The left front corner of a mower's lifting deck hangs on a cranked arm that swings through 44°. With the deck at its highest and the arm's pivot as datum (x rearward, z up), a pivot pin's M10 end passes through (0, 0), an 8 mm shoulder bolt that drives the arm through (-13.7, 65.6), and a 22 mm cross tube in a collar through (-51.3, 97.1). The deck's 14 mm pin is at (275, -3), in a plane 35 mm further inboard, and screws into a 9.5 mm thick lug of the deck on the leg's outboard side. Another pivot stands at x 285 in the arm's own plane, and its pin reaches 19 mm inboard. In the worst case the whole lifted mass, 44 kg, rests on this arm. We build 500 machines a year, for mud and stones.

The arm is a bell crank with an offset end. I cut it from 6.35 mm S355 and joggle the long leg, which makes one piece where a flat arm would need a welded step.

The joggle starts 95 mm from the pivot and moves the leg 35 mm inboard at 25°. Beyond it the leg passes the other pivot's pin at 13 mm; a straight arm would run into that pivot. The deck's lug stands in this gap and leaves 3 mm to the pin, so the joggle can't be made much shallower.

With 432 N at the tip, the bending stress is nearly even over the leg's first half. At the joggle's start, 432 x 180 mm over a section 36 mm deep gives about 57 MPa. The offset adds 432 x 35 mm of twist, about 35 MPa in shear. Both are low for S355.

The drive bolt's hole is reamed to 8.1 mm to keep play out of the lift. The deck's hole is 14.2 mm, the tube's 22.7 mm.

The model, in CadQuery:

```python
"""Left front arm."""

from math import atan2, cos, degrees, hypot, radians, sin, tan
import cadquery as cq

LEVER_T = 6.35
BEND_R = 10
LINK_PIN = (-1, 67)
TUBE_PIN = (-32, 105)
ARM_L, ARM_DROP, JOGGLE, JOGGLE_X, JOGGLE_ANGLE = 275, 3, 35, 95, 25
RAISE = 10.9
PIN_D = 14
TUBE_D = 22
TUBE_PLAY = 0.5
LINK_HOLE = 8.1


def polar(r, angle, centre=(0, 0)):
    return centre[0] + r * cos(radians(angle)), centre[1] + r * sin(radians(angle))


def turned(corners, angle):
    """The corners turned anticlockwise about the origin; their radii stay."""
    return [(*polar(hypot(u, v), degrees(atan2(v, u)) + angle), *r) for u, v, *r in corners]


def outline(corners, plane="XY"):
    """A closed profile through corners (u, v) or (u, v, radius)."""
    points = [cq.Vector(c[0], c[1]) for c in corners]
    profile = cq.Workplane(plane)
    for i, corner in enumerate(corners):
        p = points[i]
        a, b = (points[i - 1] - p).normalized(), (points[(i + 1) % len(points)] - p).normalized()
        r = corner[2] if len(corner) > 2 else 0
        half = a.getAngle(b) / 2
        reach = r / tan(half)
        start, end = p + a * reach, p + b * reach
        profile = profile.lineTo(start.x, start.y) if i else profile.moveTo(start.x, start.y)
        if r:
            middle = p + (a + b).normalized() * (r * (1 / sin(half) - 1))
            profile = profile.threePointArc((middle.x, middle.y), (end.x, end.y))
    return profile.close()


LEVER_HEAD = [(10, 42, 40), (9, 75, 12), (-12, 85, 12), (-15, 127, 16), (-54, 119, 16), (-46, 72, 60)]
TUBE_HOLE = TUBE_D + TUBE_PLAY + 0.2


def arm_outline(head, holes):
    """A bell crank as it stands with the deck at its highest; the long leg dips below its pivot."""
    leg = [(-12, -16, 14), (50, -42, 50), (232, -42, 50), (ARM_L + 20, -ARM_DROP - 6, 13), (ARM_L + 6, -ARM_DROP + 19, 13), (222, -18, 40), (56, -2, 30)]
    arm = outline(leg + turned(head, RAISE), "XZ")
    for place, d in [((0, 0), 10.2), ((ARM_L, -ARM_DROP), PIN_D + 0.2), *zip(turned(list(holes), RAISE), holes.values())]:
        arm = arm.pushPoints([place]).circle(d / 2)
    return arm


low, high = -LEVER_T / 2, JOGGLE - LEVER_T / 2
joggle_end = JOGGLE_X + JOGGLE / tan(radians(JOGGLE_ANGLE))
mitre = LEVER_T * tan(radians(JOGGLE_ANGLE / 2))
joggle = [
    (-90, low),
    (JOGGLE_X, low, BEND_R + LEVER_T),
    (joggle_end, high, BEND_R),
    (ARM_L + 30, high),
    (ARM_L + 30, high + LEVER_T),
    (joggle_end - mitre, high + LEVER_T, BEND_R + LEVER_T),
    (JOGGLE_X - mitre, low + LEVER_T, BEND_R),
    (-90, low + LEVER_T),
]

sheet = outline(joggle).extrude(140, both=True)  # passes the rear pivot
lever = arm_outline(LEVER_HEAD, {LINK_PIN: LINK_HOLE, TUBE_PIN: TUBE_HOLE}).extrude(2 * JOGGLE, both=True)

result = sheet.intersect(lever)
```
